- Job: close the front of a magnifier lamp's handle, frame its battery door and help to hold the head's yoke.
- Datum: the handle's lower pivot projected on its back face; y up, z to the front.
- Shell: rim at z 20.5, x ±18.5, from y -9 up; inner walls x ±16.5. Bosses for 2.2 x 9.5 screws end at z 11, at (0, -1.5) and (±10.5, 67.5).
- Yoke: tang's front at z 14; 2.9 mm screws come through it from behind at (±12.5, 108), their tips at z 20.8.
- Door: 30 mm wide, y -4.5 to 71.8, 1.6 thick, front at z 23. Tongues at x ±8 hook under at z 19.3; a latch 10 mm wide catches at y 75, z 20.3.
- Two AA cells, y 5 to 61, go in and out through it.
- The head's neck lands on the top end near y 112, z 20, with about 115 N at worst.
- Needed: 100,000 a year.

The cover is an ABS moulding, 2.5 mm thick at the front, parted at the rim and made without slides.

Its top end slants from y 110.5 at the front toward y 115 at z 15.2, and the head's neck lands on this slope. The wall behind is 1.7 mm thick. Two ribs tie it to the yoke's bosses, so the 115 N passes toward the screws. These bosses are 6 mm across and press on the tang; each takes 6.8 mm of the 2.9 mm screw.

Three wells reach down to z 11 and put the small screws' heads under the door, out of sight. Lips 0.15 mm inside the shell's walls locate the cover.

The door lies in a recess 1.6 mm deep with 0.2 mm play. Below it a window 30.4 mm wide passes the cells, and notches at the foot leave room for a fingertip. A recess 1.2 mm deep above the latch lets a fingernail in.

The part in CadQuery (millimetres):

```python
"""Handle cover."""

from math import radians, tan
import cadquery as cq

WALL, RIB, PLAY = 2, 1.2, 0.2
DRAFT, RIB_DRAFT = 1, 0.6
SCREW_HOLE = 2.6
SCREW_RECESS = 4.6
WELL_D = 6.8
YOKE_SCREW_L = 13
YOKE_PILOT = 2.3
YOKE_BOSS_D = 6
YOKE_SEAT = 7.8
HANDLE_X = 18.5
HANDLE_D = 23
RIM = 20.5
HANDLE_FOOT = -9
HANDLE_TOP = 115
BROW_Y = 110.5
FACET_W = 3
FACET_H = 1.5
INSIDE_X = HANDLE_X - WALL
BOSS_H, WELL_FLOOR, LEDGE_Z = 11, 1.5, RIM - 1
COVER_SCREWS = [(0, -1.5), (10.5, 67.5), (-10.5, 67.5)]
YOKE_SCREWS = [(12.5, 108), (-12.5, 108)]
BAY_Y0 = 4.3
BAY_Y1 = 61.8
DOOR_X, DOOR_Y0, DOOR_Y1, DOOR_T = 15, -4.5, 71.8, 1.6
LATCH_X = 5
LATCH_GAP = 1.8
NAIL_RECESS = 4.5
FINGER_X0 = 4.2
FINGER_X1 = 14
LATCH_Y = DOOR_Y1 + LATCH_GAP + RIB
CHEEK_W = 15
TANG_Y = 104
TANG_T = 3


def lean(height, angle=DRAFT):
    return height * tan(radians(angle))


def across(corners, x0, x1):
    """Extrudes a side view (y, z) from x0 to x1."""
    return cq.Workplane("YZ", origin=(x0, 0, 0)).polyline(corners).close().extrude(x1 - x0)


def block(x0, x1, y0, y1, z0, z1):
    """A box between these limits."""
    return (
        cq.Workplane("XY")
        .box(abs(x1 - x0), abs(y1 - y0), abs(z1 - z0))
        .translate(((x0 + x1) / 2, (y0 + y1) / 2, (z0 + z1) / 2))
    )


def post(places, d, z0, z1, draft=0):
    """A round boss or hole at each place: d at z0, narrowing toward z1."""
    h, start, toward = abs(z1 - z0), cq.Vector(0, 0, z0), cq.Vector(0, 0, z1 - z0)
    if draft:
        solid = cq.Solid.makeCone(d / 2, d / 2 - lean(h, draft), h, start, toward)
    else:
        solid = cq.Solid.makeCylinder(d / 2, h, start, toward)
    return cq.Workplane("XY").pushPoints(places).eachpoint(lambda loc: solid.moved(loc))


def brow(z):
    """Where the slanted top of the handle lies at depth z."""
    return BROW_Y + (HANDLE_TOP - BROW_Y) * (HANDLE_D - z) / (HANDLE_D - CHEEK_W - PLAY)


lip_x, lip_z, door_z = INSIDE_X - 0.15, CHEEK_W + PLAY, HANDLE_D - DOOR_T

cover = (
    across([(HANDLE_FOOT, RIM), (HANDLE_FOOT + 0.05, HANDLE_D), (BROW_Y, HANDLE_D), (brow(RIM), RIM)], -HANDLE_X, HANDLE_X)
    .edges(">Z").edges("<Y").fillet(1.8)
)
facet = (
    cq.Workplane("XZ")
    .polyline([(HANDLE_X + 0.01, HANDLE_D - FACET_H), (HANDLE_X + 0.01, HANDLE_D), (HANDLE_X - FACET_W, HANDLE_D)])
    .close()
    .extrude(HANDLE_TOP, both=True)
)
cover = cover.cut(facet).cut(facet.mirror("YZ"))
cover = cover.union(
    across([(brow(RIM), RIM), (brow(lip_z), lip_z), (brow(lip_z) - WALL, lip_z), (brow(RIM) - WALL, RIM)], -lip_x + 0.1, lip_x - 0.1)
)

# Ledges under the door, locating lips, screw wells and bosses
cover = cover.union(block(-lip_x, lip_x, HANDLE_FOOT + WALL + PLAY, BAY_Y0 + 1, RIM, LEDGE_Z))
cover = cover.union(block(-lip_x, lip_x, BAY_Y1 - 1, DOOR_Y1 + 1.7, RIM, LEDGE_Z))
for side in (1, -1):
    cover = cover.union(block(side * lip_x, side * (lip_x - RIB), DOOR_Y1, TANG_Y, RIM, LEDGE_Z))
cover = (
    cover.union(post(COVER_SCREWS, WELL_D + 0.6, RIM, BOSS_H, DRAFT))
    .cut(post(COVER_SCREWS, SCREW_RECESS + 0.3, HANDLE_D, BOSS_H + WELL_FLOOR, DRAFT))
    .cut(post(COVER_SCREWS, SCREW_HOLE, BOSS_H, RIM))
)
for x, y in YOKE_SCREWS:
    cover = cover.union(
        across([(y, RIM), (y, lip_z), (brow(lip_z) - 1, lip_z), (brow(RIM) - 1, RIM)], x - RIB / 2, x + RIB / 2)
    )
cover = (
    cover.union(post(YOKE_SCREWS, YOKE_BOSS_D, RIM, BOSS_H + TANG_T, RIB_DRAFT))
    .cut(post(YOKE_SCREWS, YOKE_PILOT, BOSS_H + TANG_T, YOKE_SEAT + YOKE_SCREW_L + 0.6, RIB_DRAFT))
)
cover = cover.cut(block(-DOOR_X - PLAY, DOOR_X + PLAY, DOOR_Y0 - PLAY, DOOR_Y1 + PLAY, door_z, HANDLE_D))
cover = cover.cut(block(-DOOR_X - PLAY, DOOR_X + PLAY, BAY_Y0 + 1, BAY_Y1 - 1, LEDGE_Z, door_z))
for side in (1, -1):  # room for the door's tongues, and for a fingertip at the end of each cell
    cover = cover.cut(block(side * FINGER_X0, side * FINGER_X1, DOOR_Y0 - PLAY, BAY_Y0 + 1, LEDGE_Z, door_z))
cover = cover.cut(block(-LATCH_X - 0.3, LATCH_X + 0.3, DOOR_Y1 - RIB - 0.7, LATCH_Y + PLAY, LEDGE_Z, HANDLE_D))
cover = cover.cut(
    block(-LATCH_X - 0.3, LATCH_X + 0.3, LATCH_Y, LATCH_Y + NAIL_RECESS, HANDLE_D - RIB, HANDLE_D)
    .edges("|Z").edges(">Y").fillet(1.5)
)

result = cover
```
